The gearmotor of a conveyor scale hangs from a beam that crosses under the two tubes of the weigh frame, each 38.1 mm wide and 370 mm from the middle. The gearmotor's plate lies 40 mm below the tubes' undersides and is held by four M8 bolts, 70 mm apart along the belt and 104 across it, centred 320 mm behind the middle and screwed up into two tapped strips, 16 × 8 × 120 mm, that are welded inside the beam; two M6 tension screws, 90 mm apart about the same centre and 15 mm below the tubes, draw it along the belt, and sensor leads cross on six M4 clips at 132 mm pitch. With 21 kg centred some 110 mm to one side of the bolts, the beam sways by 1 mm with the frame past a fixed post 389 mm in front of the middle, in a dry hall; 200 are made a year. The gearmotor's timing belt pulls with 405 N at rated torque and 810 N at starting, on a line that passes 110 mm below the middle of the beam's underside, and twists the beam the same way as the weight.

The beam needs a flat seat 40 mm below the tubes and an upright face for the tension screws. A channel of 102 × 40 × 6 mm with its flanges upward has both: the flange edges meet the tubes, and the gearmotor's plate bears on the underside of the web.

The weight hangs close to the rear tube, so it bends the beam little, by about 206 N × 0.05 m = 10 N·m. The overhang adds 206 × 0.11 = 23 N·m of twist, and the timing belt at starting 810 × 0.11 = 89 N·m. These 112 N·m have only a short way to go to the weld at that tube. Even if the open section took them all as plain torsion, its shear stress would be 112 000 N·mm × 6 mm / 12 240 mm⁴ = 55 N/mm², and S235 yields in shear at about 136.

S235 channel is sawn to 768 mm. Each end reaches 384 mm from the middle, across nearly the whole tube, and the front one stays 5 mm short of the fixed post.

The web has four 9 mm clearance holes. One flange has two M6 threads, six turns deep, for the tension screws; the other has six M4 threads for the clips. The beam is coated with the welded frame.

The part in build123d (millimetres):

```python
"""Drive beam. The conveyor's middle is at z = 0 and its front toward +z; the web's underside is at y = 0, with y up."""

from build123d import *

CHANNEL_H, CHANNEL_W, CHANNEL_T = 102, 40, 6  # 4 in channel with parallel flanges
BEAM_CLIP_Y = [350 - 132 * k for k in range(6)]  # the receivers' leads cross along the drive beam
DRIVE_Y = 320
MOUNT_T = 8
MOUNT_BOLTS = (70, 104)
TENSION_Z = 33
TENSION_PITCH = 90
BEAM_L = 768
CLEARANCE = {3: 3.4, 4: 4.5, 6: 6.6, 8: 9, 10: 10.5}
UP = (Align.CENTER, Align.CENTER, Align.MIN)
X, Y, Z = Vector(1, 0, 0), Vector(0, 1, 0), Vector(0, 0, 1)
CUT = Mode.SUBTRACT


def grid(wide, high):
    return [(x * wide / 2, y * high / 2) for x in (-1, 1) for y in (-1, 1)]


def boss(d, length, points=((0, 0, 0),), way=Z, mode=Mode.ADD):
    with Locations(*[Plane(p, z_dir=way).location for p in points]):
        Cylinder(d / 2, length, align=UP, mode=mode)


def drill(d, depth, points=((0, 0, 0),), way=Z):
    boss(d, depth, points, way, CUT)


def channel(length):
    """Along z about the origin, the back on y = 0 and the flanges toward +y."""
    with BuildSketch() as section:
        Rectangle(CHANNEL_H, CHANNEL_W, align=(Align.CENTER, Align.MIN))
        with Locations((0, CHANNEL_T)):
            Rectangle(CHANNEL_H - 2 * CHANNEL_T, CHANNEL_W, align=(Align.CENTER, Align.MIN), mode=CUT)
    extrude(section.sketch, length / 2, both=True)


with BuildPart() as beam:
    channel(BEAM_L)
    drill(CLEARANCE[8], CHANNEL_T, [(x, 0, -DRIVE_Y - y) for x, y in grid(*MOUNT_BOLTS)], Y)
    drill(6, CHANNEL_T, [(CHANNEL_H / 2, TENSION_Z - MOUNT_T, s * TENSION_PITCH / 2 - DRIVE_Y) for s in (-1, 1)], -X)  # M6 for the tension bolts
    drill(4, CHANNEL_T, [(-CHANNEL_H / 2, CHANNEL_W / 2, -y) for y in BEAM_CLIP_Y], X)  # M4

result = beam.part
```
